Where a commode chair's leg slides into its sleeve, the cut tube edge needs covering and the leg needs closer guidance. With the sleeve's top edge as datum, the sleeve is a coated 25.4 mm steel tube of 23.0 mm bore with a 5 mm cross hole 11 mm down and the first button hole centred 64.6 mm down, which must stay free; the leg, 22.4 mm over its coating, slides through in steps whenever the height is changed. The part has to go on by hand without tools or glue, stay on when the leg is drawn out, and survive washing, at 240,000 pieces a year.

HDPE slides well on powder coat and gives enough to snap on. The collar is a 20 mm high ring, 29.8 mm outside. Its skirt covers the top 18 mm of the sleeve with a very light press fit, and a 2 mm lip closes over the cut edge.

The lip's bore is 22.7 mm, so the leg has about 0.3 mm of play there instead of the sleeve's 0.6 mm. Two conical nibs inside the skirt drop into the sleeve's cross hole. They reach only 0.5 mm past the sleeve's surface, so that the ring can be pushed over the tube and pulled off the mould's core. Whether that holds against a hard pull is to be tested. The outside has 1° of draft and a rounded top edge for the hand.

CAD program (FreeCAD, mm):

```python
"""Collar. Snaps on the sleeve's top, z = 0; its lip guides the leg."""

from math import radians, tan

import FreeCAD as App
import Part
from FreeCAD import Vector

SLEEVE_D = 25.4
COLLAR_D, COLLAR_H = 29.8, 20
COLLAR_LIP, COLLAR_BORE = 2, 22.7  # slides on the coated 7/8 in tube
NIB_DOWN, NIB_H, NIB_HOLE = 11, 0.5, 5  # two nibs in the collar snap into the sleeve
DRAFT = 1


def slope(angle):
    return tan(radians(angle))


low, seat, outer = COLLAR_LIP - COLLAR_H, SLEEVE_D / 2 - 0.05, COLLAR_D / 2
profile = Part.makePolygon([
    Vector(seat - low * slope(0.55), 0, low),
    Vector(outer, 0, low),
    Vector(outer - COLLAR_H * slope(DRAFT), 0, COLLAR_LIP),
    Vector(COLLAR_BORE / 2, 0, COLLAR_LIP),
    Vector(COLLAR_BORE / 2 + 0.05, 0, 0),
    Vector(seat, 0, 0),
    Vector(seat - low * slope(0.55), 0, low),
])
collar = Part.Face(profile).revolve(Vector(0, 0, 0), Vector(0, 0, 1), 360)
top = max(collar.Faces, key=lambda face: face.CenterOfMass.z)
rim = max(top.Edges, key=lambda edge: edge.Length)
collar = collar.makeFillet(1.4, [rim])

nib = Part.makeCone(
    NIB_HOLE / 2 - 1,
    NIB_HOLE / 2 + 0.3,
    3 * NIB_H,
    Vector(SLEEVE_D / 2 - NIB_H, 0, -NIB_DOWN),
    Vector(1, 0, 0),
)
collar = collar.multiFuse([nib, nib.rotated(Vector(0, 0, 0), Vector(0, 0, 1), 180)])

result = collar.removeSplitter()
Part.show(result)
```
